Bearing for a drone's folding arm. A stainless pin with a 17.96 mm journal turns in the cheek of an aluminium casting, which must not wear.

The cheek has a reamed 20 mm hole. Along the pin, from the hinge's middle, the cheek's inner face is at 23.4 mm and its outer face at 31.8 mm. The pin's head, 24 mm across, has its underside at 32.3 mm and should not rub on the casting's paint. The bearing goes in from outside.

The pin presses on it with up to 3.3 kN across its axis, and this load stands still while the drone flies. Movement is about 100° by hand, a few times a day, with grease at assembly and none later. Rain and fertiliser get in. Each drone has twelve, so 24,000 are needed a year; at four of them the pin crosses the cheek 8° off square, and its head sits 2 mm further out.

High load, hardly any movement and poor care suit phosphor bronze: it runs on stainless steel with little grease and resists the wet. The bush is turned, reamed and parted off from bar.

It is 8.5 mm long. 3.3 kN on 18 x 8.5 mm is 22 MPa, modest for a bearing that only turns by hand. Set with its outer end at 32.1 mm, it stands 0.3 mm proud of the cheek and 0.2 mm short of the pin's head, so a head that drifts inward meets bronze and not paint. The inner end stays just behind the cheek's inner face. At the four slanting pins the bush is set 2 mm further out too, at 34.1 mm, because the slant brings the cheek out to about 33.8 mm under the rim of the head.

The outside is 20.05 mm, a 0.05 mm press fit in the reamed hole. A small chamfer on the inner end leads it in. Where bronze and bare aluminium get wet together the aluminium corrodes, so the bush must be pressed in with sealant round its outside, and none in the bore. The bore is 18.05 mm before pressing. The 1 mm wall closes in by up to the press, which still leaves about 0.04 mm for the journal and its grease.

The model, in FreeCAD:

```python
"""Fold bush. Its outer end lies on z = 0, and z points along the pin, away from the hinge's middle."""

import FreeCAD as App
import Part
from FreeCAD import Vector

PIN_D = 18
BUSH_D = 20
BUSH_L = 8.5


def revolved(profile):
    """Revolves a profile of (r, z) about z."""
    points = [Vector(r, 0, z) for r, z in profile]
    face = Part.Face(Part.makePolygon(points + points[:1]))
    return face.revolve(Vector(0, 0, 0), Vector(0, 0, 1), 360)


FOLD_BUSH = [
    (PIN_D / 2 + 0.025, 0),
    (BUSH_D / 2 + 0.025, 0),
    (BUSH_D / 2 + 0.025, 0.4 - BUSH_L),
    (BUSH_D / 2 - 0.3, -BUSH_L),
    (PIN_D / 2 + 0.025, -BUSH_L),
]


def make_fold_bush():
    return revolved(FOLD_BUSH)


result = make_fold_bush()
Part.show(result)
```
